The stem of a gripper's piston needs a guide and an air seal where it leaves the cylinder. One per gripper, 800 a year. Heights from the gripper's base:
- Housing: aluminium, 17 H7 bore from 22.5 up to a floor at 32, over which the jaws slide. Fitted from below.
- Stem: hardened and ground, 11.97, stroke 12.5, greased.
- The piston's dish, 22 across, comes up and must be stopped at 21, with up to 1,333 N.
- Side load at the upper end: estimated at 1,720 N at 8 bar, when one finger touches the work before the other.
- Air at up to 8 bar below, none above.
- It must be renewable.

The side load picks the material: phosphor bronze runs well on a hardened stem and stands edge pressure. The bush is turned from bar, with seat, bore and seal groove in one chucking so that they run true.

It is 10.9 long, ending 0.1 under the jaws' floor. A groove in the middle takes a 12 x 2 O-ring and leaves two lands 3.9 long. The upper one sees 1,720 / (12 x 3.9) = 37 MPa. Side load is its hardest duty, and the reason to make it replaceable.

A flange 20 across and 1.5 thick sets the depth when it is pressed in, and stops the piston: 1,333 N on about 170 mm² is 8 MPa.

The outside is 17.03 for the press fit. The bore is turned to 12.02, since pressing closes it by about 0.02.

The model, in build123d:

```python
"""Stem bush. Its flange's underside lies at z = 0, which is 21 above the gripper's base."""

from build123d import *

LEAD = 0.3  # lead-in of bores and seats
PISTON_STROKE = 12.5
GUIDE_Z = 32
RECESS_H = 5.5
SPIGOT_H = 3.1
SPIGOT_TOP = RECESS_H + SPIGOT_H
PISTON_H = 6.9
PISTON_LIFT = 0.2
PISTON_Z = SPIGOT_TOP + PISTON_LIFT
DISH_DEEP = 7.2
DISH_Z = PISTON_Z + PISTON_H - DISH_DEEP
STEM_D = 12
STEM_BUSH_D = 17
FLANGE_D = 20
FLANGE_T = 1.5
STEM_BUSH_PRESS, STEM_BUSH_CLOSES = 0.03, 0.02  # in an H7 seat, with retaining compound; its bore closes to H7 there
BUSH_SUNK = 0.1  # the bush ends this far under the jaws' floor
STEM_BUSH_Z = DISH_Z + PISTON_STROKE
STEM_BUSH_L = GUIDE_Z - BUSH_SUNK - STEM_BUSH_Z
STEM_GROOVE_D = 15.4
STEM_GROOVE_W = 2.5
UP = (Align.CENTER, Align.CENTER, Align.MIN)
DOWN = (Align.CENTER, Align.CENTER, Align.MAX)


def from_below(z, spots):
    return [Location((x, y, z), (180, 0, 0)) for x, y in spots]


def plain_hole(d, deep, lead=LEAD):
    Hole(d / 2, deep)
    Cone(d / 2, d / 2 + lead, lead, align=DOWN, mode=Mode.SUBTRACT)


with BuildPart() as bush:
    Cylinder(FLANGE_D / 2, FLANGE_T, align=UP)
    Cylinder((STEM_BUSH_D + STEM_BUSH_PRESS) / 2, STEM_BUSH_L, align=UP)
    rims = bush.edges().filter_by(GeomType.CIRCLE).sort_by(Axis.Z)
    chamfer([rims[0], rims[-1]], LEAD)
    with Locations((0, 0, STEM_BUSH_L), *from_below(0, [(0, 0)])):
        plain_hole(STEM_D + STEM_BUSH_CLOSES, STEM_BUSH_L)
    with Locations((0, 0, STEM_BUSH_L / 2)):
        Cylinder(STEM_GROOVE_D / 2, STEM_GROOVE_W, mode=Mode.SUBTRACT)

result = bush.part
```
